A ceiling fan hangs on this rod. Heights are measured down from its top end; the bottom end is at 152.4 mm.

The top sits in a nylon ball with a 25.8 mm bore. A 6 mm cross pin at 9 mm rests in the ball and carries the rod. An M4 screw at 5.5 mm, at 215 degrees, holds the ball on, and an M4 earth screw sits at the same height at 145 degrees; both thread into the rod. The top pin lies along 90 degrees.

The bottom sits in a socket, also 25.8 mm in bore, with a 6 mm pin at 143.4 mm, along 0 degrees.

Five leads run down inside. Four of them end in a plug, 10 × 5.5 mm in section, which must pass beside the top pin once that is in.

Load: 325 N pull and 1.5 N m of twist. In view, in damp rooms. 30,000 a year.

The wall is the real choice here. M4 threads want about 2.5 pitches of metal, or 1.75 mm. The plug wants the opposite: beside a 6 mm pin its far edge lies 8.5 mm from the axis. With a 3 mm wall the bore is only 9.3 mm wide there, and the 10 mm plug sticks. A 2 mm wall gives 13 mm and 2.9 pitches.

So it is a 25.4 mm mild steel tube with a 2 mm wall, sawn, drilled, tapped and powder coated; the bores leave 0.4 mm for the coat and play. Both M4 threads are plugged while the rod is coated: powder in them would jam the screws and insulate the earth screw from the rod. Strength is no issue: across a pin hole 122 mm² remain, so 325 N makes 2.7 MPa, and the pin presses on the holes' edges with 14 MPa.

The pin holes are 6.2 mm and stand at right angles to each other.

The part in FreeCAD (millimetres):

```python
"""Downrod. Here z runs up from the bottom end; the top end is at ROD_L."""

import FreeCAD as App
import Part
from FreeCAD import Vector

ROD_D, ROD_WALL, ROD_L = 25.4, 2, 152.4
PIN_HOLE = 6.2
PIN_INSET = 9
ROD_SCREW_INSET, BALL_SCREW_ANGLE, ROD_EARTH_ANGLE = 5.5, 215, 145


rod = Part.makeCylinder(ROD_D / 2, ROD_L).cut(Part.makeCylinder(ROD_D / 2 - ROD_WALL, ROD_L))

for axis, z in ((Vector(1, 0, 0), PIN_INSET), (Vector(0, 1, 0), ROD_L - PIN_INSET)):
    pin = Part.makeCylinder(PIN_HOLE / 2, 2 * ROD_D, Vector(0, 0, z) - axis * ROD_D, axis)
    rod = rod.cut(pin)

screw = Part.makeCylinder(
    2,
    3 * ROD_WALL,
    Vector(ROD_D / 2 - 2 * ROD_WALL, 0, ROD_L - ROD_SCREW_INSET),
    Vector(1, 0, 0),
)
for angle in (BALL_SCREW_ANGLE, ROD_EARTH_ANGLE):
    rod = rod.cut(screw.rotated(Vector(0, 0, 0), Vector(0, 0, 1), angle))

result = rod
Part.show(result)
```
